A CR2 lithium cell, 15.6 mm across and 27 mm long, lies flat on the circuit board of a hand-held instrument. One of these parts stands at each end, holds the cell by spring force and carries about 0.2 A to the board. The cell's axis is 7.8 mm above the board's top face. The board is 1.2 mm thick and has two 2 mm holes at each end, 4 mm apart and 0.75 mm beyond the cell's end face, for soldering. The cell is pressed in from above about once a year, and its push must not work the solder joints loose. There is room for a width of 8 mm, and nothing may stand higher than the cell. That makes 40,000 a year.

A contact that must spring, conduct and take solder suggests phosphor bronze strip, and 40,000 a year pay for a progressive die. The strip is 0.25 mm thick and 7 mm wide, and is nickel plated after bending.

It stands on a foot that points toward the cell, with two 1.5 mm tails at the toe. The cell pushes the upright outward, so the clip leans on its heel and the tails are pulled straight along their holes instead of being bent.

The upright rises to about 13 mm and folds back down into an arm, which gives more spring length than a plain post. The arm slopes down toward the cell and so guides it in from above. It touches the cell about 8 mm above the board, and below that its lip turns away, so that the cell rubs on a smooth bend and not on the strip's cut edge. As shaped, the contact stands 0.7 mm inside the cell's end face. I estimate 2 N from that, and 2 × 8 / 0.073 = 220 N/mm² at the root, which calls for hard-rolled strip.

The model, in FreeCAD:

```python
"""Cell clip."""

import math

import FreeCAD as App
import Part
from FreeCAD import Vector

CLIP_T = 0.25
CLIP_W = 7
CLIP_FOOT = 3
CLIP_TAIL = 2
CLIP_TAILS = 4
CLIP_TAIL_W = 1.5
CLIP_NOTCH = 1
CLIP_BENDS = [(-90, 0.5, CLIP_FOOT - 1 - CLIP_T), (90, 0.5, 11.25), (75, 0.75, 0.6), (79, 0.75, 4.6), (55, 0.75, 1.5)]

left = []
right = []


def direction(angle):
    """Unit vector in the YZ plane, angle in degrees from +y towards +z."""
    return Vector(0, math.cos(math.radians(angle)), math.sin(math.radians(angle)))


def add_run(start, heading, length):
    """Add both sides of a straight run and return the end of its centre line."""
    end = start + direction(heading) * length
    across = direction(heading + 90) * (CLIP_T / 2)
    left.append(Part.makeLine(start + across, end + across))
    right.append(Part.makeLine(start - across, end - across))
    return end


def add_bend(start, heading, radius, angle):
    """Add both sides of a bend and return the end of its centre line."""
    turn = 1 if angle > 0 else -1
    centre = start + direction(heading + 90 * turn) * radius
    spokes = [direction(heading - 90 * turn + a) for a in (0, angle / 2, angle)]
    for side, r in ((left, radius - turn * CLIP_T / 2), (right, radius + turn * CLIP_T / 2)):
        side.append(Part.Arc(*[centre + spoke * r for spoke in spokes]).toShape())
    return centre + spokes[-1] * radius


heading = 90
point = add_run(Vector(-CLIP_W / 2, -CLIP_FOOT, -CLIP_TAIL), heading, CLIP_TAIL - CLIP_BENDS[0][1])
for angle, radius, length in CLIP_BENDS:
    point = add_bend(point, heading, radius + CLIP_T / 2, angle)
    heading += angle
    point = add_run(point, heading, length)

ends = [Part.makeLine(left[i].Vertexes[i].Point, right[i].Vertexes[i].Point) for i in (0, -1)]
profile = Part.Wire(Part.sortEdges(left + right + ends)[0])
clip = Part.Face(profile).extrude(Vector(CLIP_W, 0, 0))

notch_w = CLIP_TAILS - CLIP_TAIL_W
for x in (-CLIP_TAILS, 0, CLIP_TAILS):  # leaves two solder tails
    corner = Vector(x - notch_w / 2, -CLIP_FOOT - CLIP_NOTCH, -CLIP_TAIL)
    clip = clip.cut(Part.makeBox(notch_w, 2 * CLIP_NOTCH, CLIP_TAIL + 1, corner))

result = clip
Part.show(result)
```
